Two shafts run one inside the other through a robot's forearm. This gear ends the outer, tubular one and turns its drive through a right angle. The inner shaft passes through it. Distances run back along the shaft from the crossing point of the axes.

- Mate: 24 teeth, module 1.5, stub teeth, ratio 1:1.
- Tubular shaft: starts at 29 mm, 20 mm bore, 17 mm deep. A 25 mm bearing on its outside also starts at 29 mm, and the gear must hold its inner ring.
- A 3 mm cross pin goes through the shaft's wall at 41.5 mm.
- Inner shaft: 10.5 mm thick. Its bearing, 16 mm outside and 5 mm wide, lies at 22 to 27 mm and is carried by this gear.
- The inner shaft's own gear is 25.7 mm across up to 13.8 mm, then has a 14 mm hub.
- 0.7 N m peak, 3,000 rpm, grease.

Make 400 a year.

A gear, a plug for the tube and a bearing housing all share one axis here, so I make them one piece of 16MnCr5.

From the front: the teeth begin at 14.2 mm, 0.4 mm behind the inner shaft's gear. The 16 mm bore lets that gear's 14 mm hub run free and then seats the bearing against a shoulder at 27 mm. Beyond it the bore is 13.5 mm, 1.5 mm clear of the inner shaft all round.

Outside, a 30 mm hub ends at 29 mm and covers the end of the tube, so its face also holds the outer bearing's inner ring. A 16 mm long spigot, 0.02 mm over the tube's bore, is pressed in and keeps the teeth true. Its wall is only 3.3 mm, so I don't rely on a heavier press: the 3 mm hole takes the cross pin that secures it.

The blank is turned, the teeth are milled, and after case-hardening the fits are ground.

The part in FreeCAD (millimetres):

```python
"""Drive mitre gear."""

import math
import FreeCAD as App
import Part
from FreeCAD import Vector

X = Vector(1, 0, 0)
Z = Vector(0, 0, 1)
ORIGIN = Vector(0, 0, 0)
PRESS = 0.02
PRESSURE_ANGLE, BACKLASH = 20, 0.08


def half_tooth(module, teeth, radius):
    """Half the angle of an involute tooth at a radius, in degrees."""
    pitch = module * teeth / 2
    rolls = [math.acos(min(1, pitch * math.cos(math.radians(PRESSURE_ANGLE)) / r)) for r in (pitch, radius)]
    at_pitch, here = [math.tan(a) - a for a in rolls]
    return math.degrees((math.pi * module / 2 - BACKLASH) / (2 * pitch) + at_pitch - here)


SMALL_BEARING = (8, 16, 5)
MITRE_BACK, DRIVE_MITRE_BACK, MITRE_SPIGOT = 22, 29, (20, 16)  # two distances from the apex; the spigot's diameter and length
MITRE_PIN_Z = 41.5  # from the apex
MITRE_MODULE, LARGE_MITRE_TEETH = 1.5, 24  # stub teeth
MITRE_ADDENDUM, MITRE_DEDENDUM = 0.8 * MITRE_MODULE, MITRE_MODULE
MITRE_FRONT = 14.2


def mitre_point(teeth, height, across=0):
    """A point on the heel of a mitre gear, that high over the pitch cone."""
    pitch = MITRE_MODULE * teeth / 2
    return Vector(pitch + height / math.sqrt(2), across, pitch - height / math.sqrt(2))


def mitre_flank(teeth):
    """Three points on one flank of a tooth gap at the heel, from the root up."""
    virtual = teeth * math.sqrt(2)
    pitch = MITRE_MODULE * virtual / 2
    heights = (-MITRE_DEDENDUM, 0, MITRE_ADDENDUM + 0.2)
    return [mitre_point(teeth, h, (pitch + h) * math.tan(math.radians(180 / virtual - half_tooth(MITRE_MODULE, virtual, pitch + h))) + 0.02) for h in heights]


def mitre_blank(teeth):
    """The turned blank, with its outer corners chamfered."""
    front, chamfer = MITRE_FRONT, 0.3
    tip = mitre_point(teeth, MITRE_ADDENDUM)
    heel = mitre_point(teeth, -MITRE_DEDENDUM - 1).z
    hub, back = 30 / 2, DRIVE_MITRE_BACK
    spigot, end = (MITRE_SPIGOT[0] + PRESS) / 2, DRIVE_MITRE_BACK + MITRE_SPIGOT[1]
    seat, shoulder = SMALL_BEARING[1] / 2, MITRE_BACK + SMALL_BEARING[2]
    bore = 13.5 / 2
    points = [
        (tip.x * front / tip.z, front),
        (tip.x, tip.z),
        (tip.x, heel - chamfer),
        (tip.x - chamfer, heel),
        (hub, heel),
        (hub, back - chamfer),
        (hub - chamfer, back),
        (spigot, back),
        (spigot, end - chamfer),
        (spigot - chamfer, end),
        (bore + chamfer, end),
        (bore, end - chamfer),
        (bore, shoulder + chamfer),
        (bore + chamfer, shoulder),
        (seat, shoulder),
        (seat, front + chamfer),
        (seat + chamfer, front),
    ]
    outline = Part.makePolygon([Vector(r, 0, z) for r, z in points + points[:1]])
    return Part.Face(outline).revolve(ORIGIN, Z, 360)


def mitre_gap(teeth):
    """The tooth gap along +X, which tapers towards the apex."""
    left = mitre_flank(teeth)
    right = [Vector(p.x, -p.y, p.z) for p in left]
    ends = []
    for f in (0.55, 1.25):
        a, b = [p * f for p in left], [p * f for p in right]
        ends.append(Part.Wire([
            Part.Arc(a[0], a[1], a[2]).toShape(),
            Part.LineSegment(a[2], b[2]).toShape(),
            Part.Arc(b[2], b[1], b[0]).toShape(),
            Part.LineSegment(b[0], a[0]).toShape(),
        ]))
    return Part.makeLoft(ends, True, True)


def mitre_gear(teeth, *features):
    """A straight mitre gear with its apex at the origin. A gap lies along +X."""
    gap = mitre_gap(teeth)
    gaps = [gap.rotated(ORIGIN, Z, i * 360 / teeth) for i in range(teeth)]
    gear = mitre_blank(teeth).cut(gaps)
    for feature in features:
        gear = gear.cut(feature)
    return gear


MITRE_PIN_HOLE = Part.makeCylinder(3 / 2, 4 + 0.5, Vector(MITRE_SPIGOT[0] / 2 - 4, 0, MITRE_PIN_Z), X)

result = mitre_gear(LARGE_MITRE_TEETH, MITRE_PIN_HOLE)
Part.show(result)
```
